A camera crane's turning platform stands on two of these, one at each side, and two are needed a year. Sizes are from the slew axis and the floor. A 19 mm turntable plate ends 467 mm out to the side, with its underside 327 mm up, and runs from 400 mm ahead of the axis to 448 mm behind. A platform rail, 76.2 mm wide and centred 477 mm out, lies 407.4 mm up and runs from 760 mm ahead to 494 mm behind. A cross beam 152.4 mm high meets the inner side at the back, its rear face 499 mm behind the axis. The fixed chassis turns past below, 247 mm up; four screw heads on it, 495 mm from the axis, reach 251.5 mm. Each side carries about 8.5 kN from the rail to the plate, and nothing may stand more than 560 mm out.

The beam has to lift the rail 61 mm above the turntable plate and take a weld along its inner face. A 76.2 × 152.4 mm box section in S235 fits the gap: its top meets the rail and its underside, 255 mm up, clears the chassis by 8 mm and the screw heads on it by 3.5 mm. It is a straight saw cut, 961 mm long, with no other work.

Its inner face stands at the plate's edge, so the outside is 543 mm out. The rail rests on 48 mm of its width, a little outside the plate's weld. That load twists the beam, which a closed section resists well.

It runs 62 mm past the front of the plate and so shortens the rail's free overhang to 298 mm. Even all 8.5 kN on that end gives only 8,500 × 62 / 98,000 = 5.4 MPa with the 6.35 mm wall. The back ends flush with the cross beam.

The model, in build123d:

```python
"""Side beam. It is drawn along z, with its front end at z = 0 and its section centred on the origin; y is up in the crane."""

from build123d import *

PLATE6 = 6.35
INCH = 25.4
TUBE3 = 3 * INCH
TUBE6 = 6 * INCH
BEAM_FRONT = -462
BEAM_REAR = 499


def box_section(width, height, wall):
    with BuildSketch(mode=Mode.PRIVATE) as sketch:
        RectangleRounded(width, height, 2 * wall)
        RectangleRounded(width - 2 * wall, height - 2 * wall, wall, mode=Mode.SUBTRACT)
    return sketch.sketch


width = TUBE3
height = TUBE6
wall = PLATE6
length = BEAM_REAR - BEAM_FRONT

with BuildPart() as tube:
    extrude(box_section(width, height, wall), length)

result = tube.part
```
